This carrier slides onto a control-centre shelf with 9 kg of feeder equipment, 2,000 a year; plugging in pushes 130 N through its contact block. With x from the breaker's middle, z from the underside and y from the back's front face (mm), it takes the breaker (M6, x ±107.25, z 246 and 290), contact block (M5, x -48.6 and 27.6, z 96), earth clip (M5, x 120, z 78 and 114), channel (4.2 screws, x -116 and 125, z 61.5 and 137), lead cover (M5 studs at x/z -62/215, 18/215, -75/311), 42 mm bushings (x -142, z 92 and 274) and a top rail 314 wide, welded in at z 406. On its left it carries 7.9 guide studs (y -14 and -86, z 8.5) and a 6.35 latch rod (x -158, z 8) whose flag dips through the floor at y -54.5 to -56.5.

Nearly everything hangs on one back plate, so the carrier is a folded sheet: 1.5 mm DC01, laser cut, bent and painted once its neighbours are welded on. At 2,000 a year this needs no dies.

The sides are 314 apart inside, to take the top rail. Side flanges 21 deep run the full height and stiffen the back. The floor is 143 deep; its front lip, 15 high, gives the latch rod a 6.6 bearing hole. The floor's side lips rise to gussets 50 high at the back, just inside the side flanges.

A 1.5 sheet would hold only one and a half turns of M6, so the screw holes are 8.7 and 6.4 for clinch nuts. The channel's screws pass through 4.5 holes.

The flag's slot runs in from the left edge and up the side lip. Its rear edge lies 0.3 behind the flag, so a pull on the latched unit bears there. Two 32 holes, seven small ones and a scored knockout are also cut.

The model, in build123d:

```python
"""Pan."""

from math import atan2, cos, degrees, radians, sin
from build123d import *

CUT = Mode.SUBTRACT
XY, YZ, XZ = Plane.XY, Plane.YZ, Plane.XZ


def span(size, middle=0):
    return middle - size / 2, middle + size / 2


def turned(point, about, angle):
    """A point of a plane, turned about another."""
    x, y, a = point[0] - about[0], point[1] - about[1], radians(angle)
    return about[0] + x * cos(a) - y * sin(a), about[1] + x * sin(a) + y * cos(a)


def polar(start, length, angle):
    return turned((start[0] + length, start[1]), start, angle)


def heading(a, b):
    return degrees(atan2(b[1] - a[1], b[0] - a[0]))


M5 = (5, 0.8)
CLINCH_M5, CLINCH_M6 = 6.4, 8.7  # holes for clinch nuts
CLEARANCE = 4.5
PAN_T, PAN_R = 1.5, 1.5  # sheet, inside radius
PAN_X, PAN_H = (-169, 148), 406
FLANGE = 21
FLOOR_DEPTH, FLOOR_LIP = 143, 15
GUSSET_H, GUSSET_L, LIP_RISE = 50, 39, 2
FLOOR_GAP, LIP_GAP, CORNER_GAP = 0.2, 0.5, 0.3  # between flanges that meet
WIRE_HOLES, WIRE_HOLE_D = [(x, 381) for x in (-109, 42.5)], 32
SPARE_COLUMN, SPARE_ROW, SPARE_HOLE_D = -158.5, 155, 4
SPARE_HOLES = [(SPARE_COLUMN, z) for z in (326, 216, 179.5, SPARE_ROW)] + [(x, SPARE_ROW) for x in (-64, -9.5, 85)]
KNOCKOUT = (-129, 9.5)
KNOCKOUT_RING, KNOCKOUT_DEEP = (6.8, 7.2), 0.3
BUSHINGS, BUSHING_HOLE = [(-142, z) for z in (274, 92)], 42
GUIDE_STUDS, GUIDE_Z, GUIDE_HOLE = (-14, -86), 8.5, 8
CHANNEL_Z = (52.5, 146)
CHANNEL_SCREWS = [(x, z) for x in (-116, 125) for z in (CHANNEL_Z[0] + 9, CHANNEL_Z[1] - 9)]
ROD_X = -158
ROD_Z = 8
ROD_BORE = 6.6
FLAG_Y = -54.5
FLAG_W = 8
FLOOR_SLOT_END, FLOOR_SLOT_Y = -141, (-60, FLAG_Y + 0.3)  # a pull on the locked unit bears on its rear edge
FLOOR_SLOT_TOP = ROD_Z + FLAG_W / 2 + 0.05  # it runs on up the side lip, and stops the free flag
STAB_PITCH = 76.2
STAB_X, STAB_Z = -10.5, 96
STAB_SCREWS = [(x, 0) for x in span(STAB_PITCH)]
EARTH_AT, EARTH_SCREW_PITCH = (120, STAB_Z), 36
DUCT_STUDS = [(-62, 215), (18, 215), (-75, 311)]
BREAKER_Z = 268
POLE = 44
MOUNT_PITCH = 214.5
MOUNTS = [(x, y) for x in span(MOUNT_PITCH) for y in span(POLE)]


def level(plane, at):
    """The plane, moved to a coordinate of the axis that it is square to."""
    return plane.offset(at * sum(plane.z_dir))


def pull(sketch, plane, ends, mode, taper=0):
    way = plane.z_dir * sum(plane.z_dir) * (1 if ends[1] > ends[0] else -1)
    faces = [f if f.normal_at().dot(way) > 0 else -f for f in sketch.faces()]
    extrude(faces, abs(ends[1] - ends[0]), dir=way, taper=taper, mode=mode)


def plate(corners, ends, plane=XY, mode=Mode.ADD, taper=0):
    """Extrudes an outline; a corner's third number is its radius."""
    if sum(a[0] * b[1] - a[1] * b[0] for a, b in zip(corners, corners[1:] + corners[:1])) < 0:
        corners = corners[::-1]
    with BuildSketch(level(plane, ends[0])) as sketch:
        with BuildLine():
            Polyline([c[:2] for c in corners], close=True)
        make_face()
        for c in corners:
            if len(c) > 2 and c[2]:
                fillet(sketch.vertices().sort_by_distance((*c[:2], 0))[0], c[2])
    pull(sketch.sketch, plane, ends, mode, taper)


def block(xs, ys, ends, mode=Mode.ADD, taper=0, r=0, plane=XY):
    plate([(xs[0], ys[0], r), (xs[1], ys[0], r), (xs[1], ys[1], r), (xs[0], ys[1], r)], ends, plane, mode, taper)


def rounds(centres, d, ends, plane=XY, mode=Mode.ADD, taper=0):
    with BuildSketch(level(plane, ends[0])) as sketch:
        with Locations(*centres):
            Circle(d / 2)
    pull(sketch.sketch, plane, ends, mode, taper)


def holes(centres, d, ends, plane=XY, taper=0):
    rounds(centres, d, ends, plane, CUT, taper)


def beside(line, distance):
    """The corners of a line that runs so far to the left of another, each with the angle that it turns by."""
    ways = [heading(a, b) for a, b in zip(line, line[1:])]
    bends = [(after - before + 180) % 360 - 180 for before, after in zip(ways[:1] + ways, ways + ways[-1:])]
    return [(polar(point, distance / cos(radians(bend / 2)), before + bend / 2 + 90), bend) for point, before, bend in zip(line, ways[:1] + ways, bends)]


def fold(middle, t, r, ends, plane, mode=Mode.ADD, taper=0):
    """Sheet of thickness t along a middle line, bent with the inside radius r."""
    left, right = ([(*point, 0 if abs(bend) < 0.01 else r if bend * side > 0 else r + t) for point, bend in beside(middle, side)] for side in span(t))
    plate(left + right[::-1], ends, plane, mode, taper)


def lipped_shelf(xs, depth, lip, z, up):
    """Floor or top: a sheet with a front lip, and side lips that rise into gussets at the back."""
    mid, edge = z + up * PAN_T / 2, PAN_T + PAN_R + CORNER_GAP
    root, brim, rear, front = z + up * edge, z + up * lip, PAN_T - edge, PAN_T + LIP_GAP - depth
    left, right = xs[0] + PAN_T / 2, xs[1] - PAN_T / 2
    fold([(left, root), (left, mid), (right, mid), (right, root)], PAN_T, PAN_R, (edge - depth, rear), XZ)
    for x in (left, right):
        plate([(rear, root), (rear, z + up * GUSSET_H), (-GUSSET_L, brim + up * LIP_RISE), (front, brim), (front, root)], span(PAN_T, x), YZ)
    fold([(rear, mid), (PAN_T / 2 - depth, mid), (PAN_T / 2 - depth, root)], PAN_T, PAN_R, (xs[0] + edge, xs[1] - edge), YZ)
    block(xs, (-depth, PAN_T - depth), (root, brim))


FLOOR_X = (PAN_X[0] + PAN_T + FLOOR_GAP, PAN_X[1] - PAN_T - FLOOR_GAP)
EARTH_SCREWS = [(EARTH_AT[0], z) for z in span(EARTH_SCREW_PITCH, EARTH_AT[1])]
BACK_NUTS = [(STAB_X + x, STAB_Z + y) for x, y in STAB_SCREWS] + EARTH_SCREWS

mid, edge, through = PAN_T / 2, PAN_T + PAN_R + CORNER_GAP, (0, PAN_T)
with BuildPart() as pan:
    fold([(PAN_X[0] + mid, -FLANGE), (PAN_X[0] + mid, mid), (PAN_X[1] - mid, mid), (PAN_X[1] - mid, -FLANGE)], PAN_T, PAN_R, (edge, PAN_H), XY)
    fold([(mid, edge), (mid, mid), (-edge, mid)], PAN_T, PAN_R, (FLOOR_X[0] + edge, FLOOR_X[1] - edge), YZ)
    lipped_shelf(FLOOR_X, FLOOR_DEPTH, FLOOR_LIP, 0, 1)
    holes(WIRE_HOLES, WIRE_HOLE_D, through, XZ)
    holes(BUSHINGS, BUSHING_HOLE, through, XZ)
    holes(SPARE_HOLES, SPARE_HOLE_D, through, XZ)
    holes([(x, BREAKER_Z + y) for x, y in MOUNTS], CLINCH_M6, through, XZ)
    holes(BACK_NUTS, CLINCH_M5, through, XZ)
    holes(DUCT_STUDS, M5[0], through, XZ)
    holes(CHANNEL_SCREWS, CLEARANCE, through, XZ)
    holes([(y, GUIDE_Z) for y in GUIDE_STUDS], GUIDE_HOLE, (PAN_X[0], FLOOR_X[0] + PAN_T), YZ)
    holes([(ROD_X, ROD_Z)], ROD_BORE, (-FLOOR_DEPTH, PAN_T - FLOOR_DEPTH), XZ)
    front, rear = FLOOR_SLOT_Y
    plate([(PAN_X[0], front), (FLOOR_SLOT_END, front, 2.8), (FLOOR_SLOT_END, rear, 2.8), (PAN_X[0], rear)], (0, FLOOR_SLOT_TOP), mode=CUT)
    holes([KNOCKOUT], KNOCKOUT_RING[1], (-FLOOR_DEPTH, KNOCKOUT_DEEP - FLOOR_DEPTH), XZ)  # the knockout is a scored ring
    rounds([KNOCKOUT], KNOCKOUT_RING[0], (-FLOOR_DEPTH, KNOCKOUT_DEEP - FLOOR_DEPTH), XZ)

result = pan.part
```
